- Needed: 450 a year, three in each inspection robot.
- Job: anchors a toothed belt that raises the upper stage of a camera mast.
- Belt: AT5, polyurethane with steel cords, 16 wide, 2.7 thick, of which the teeth take 1.2.
- Toothed plate, bought: 36 × 60 × 6, with four M4 threads at ±12.3 across and ±20 along the belt. It grips the teeth; this part backs the belt.
- Datum: the plane of the tooth roots, on the belt's centre line. The supporting web, 2.5 to 3.5 thick, lies 39.05 behind it and can be reached from its far side.
- Room across the belt: 21 to one side, 22 to the other, where another part passes.
- Pull along the belt: 130 N in normal lifting, 1,450 N if the head jams.
- Dry, inside the robot's covers.

The belt runs 39.05 off the web, so the clamp is a solid block of that height, 36 × 60 to match the toothed plate. It leaves 3 free on the tighter side.

A channel 16.6 wide and 1.4 deep takes the belt's 1.5 back. The plate then closes on the block while squeezing the belt by 0.1, and its grooves mesh fully. Twelve teeth share the pull.

Four M4 × 40 screws go in from the web side, with heads sunk 5 so that the block sits flat. Two M6 threads, 30 apart along the belt, hold it to the web. A jam gives 1,450 × 39 = 57 N m; pivoting on the block's end, the far screw sees about 1.1 kN.

6061 bar, milled in two set-ups, gives the stiffness and threads, and is anodised.

CAD program (build123d, mm):

```python
"""Belt clamp."""

from build123d import *

X, Y, Z = Vector(1, 0, 0), Vector(0, 1, 0), Vector(0, 0, 1)
CUT = Mode.SUBTRACT
SIDES = (-1, 1)
PITCH = {2: 0.4, 3: 0.5, 4: 0.7, 5: 0.8, 6: 1, 8: 1.25, 12: 1.75}
CLEAR = {2: 2.4, 3: 3.4, 4: 4.5, 5: 5.5, 6: 6.6, 8: 9}


def corners(a, b, centre=(0, 0)):
    """Four points, a and b to each side of a centre."""
    return [(centre[0] + i * a, centre[1] + j * b) for i in SIDES for j in SIDES]


STAGE_D = 40
WEB_T = 3.5
GUIDE_H = 24
STAGE_Y = STAGE_D + GUIDE_H
BELT_W = 16
BELT_T = 2.7
IDLER_D = 44
CLAMP_HOLES = corners(12.3, 20)
CLAMP_MOUNTS = (-15, 15)
TOOTH_H = 1.2
BELT_SQUEEZE = 0.1
CLAMP_Y, CHANNEL_DEEP = IDLER_D / 2 + TOOTH_H, BELT_T - TOOTH_H - BELT_SQUEEZE  # the plate's crests stand at the roots of the belt's teeth, and the channel takes only its back
CLAMP_H = STAGE_Y - WEB_T / 2 - CLAMP_Y


def at(origin, way=Z, x=None):
    """A place whose z axis points along way."""
    return Plane(origin, x_dir=x or (Y if abs(Vector(way).X) > 0.99 else X), z_dir=way).location


def boss(d, points, way, length, mode=Mode.ADD):
    with Locations(*[at(p, way) for p in points]):
        Cylinder(d / 2, length, align=(Align.CENTER, Align.CENTER, Align.MIN), mode=mode)


def holes(d, points, way, depth):
    boss(d, points, way, depth, CUT)


def tapped(size, points, way, depth):
    """Blind threads, drilled three pitches deeper."""
    holes(size, points, way, depth)
    holes(round(size - PITCH[size] + 0.001, 1), points, way, depth + 3 * PITCH[size])


def level(points, z):
    return [(x, y, z) for x, y in points]


BLOCK_THREAD = 11
CLAMP_PLAN, CLAMP_SLOT, CLAMP_SINK = (36, 60), BELT_W + 0.6, (8, 5)

with BuildPart() as clamp:
    with BuildSketch():
        Rectangle(*CLAMP_PLAN)
    extrude(amount=CLAMP_H)
    Box(CLAMP_SLOT, CLAMP_PLAN[1], 2 * CHANNEL_DEEP, mode=CUT)
    with Locations(level(CLAMP_HOLES, CLAMP_H)):
        CounterBoreHole(CLEAR[4] / 2, CLAMP_SINK[0] / 2, CLAMP_SINK[1])
    tapped(6, [(0, y, CLAMP_H) for y in CLAMP_MOUNTS], -Z, BLOCK_THREAD)

result = clamp.part
```
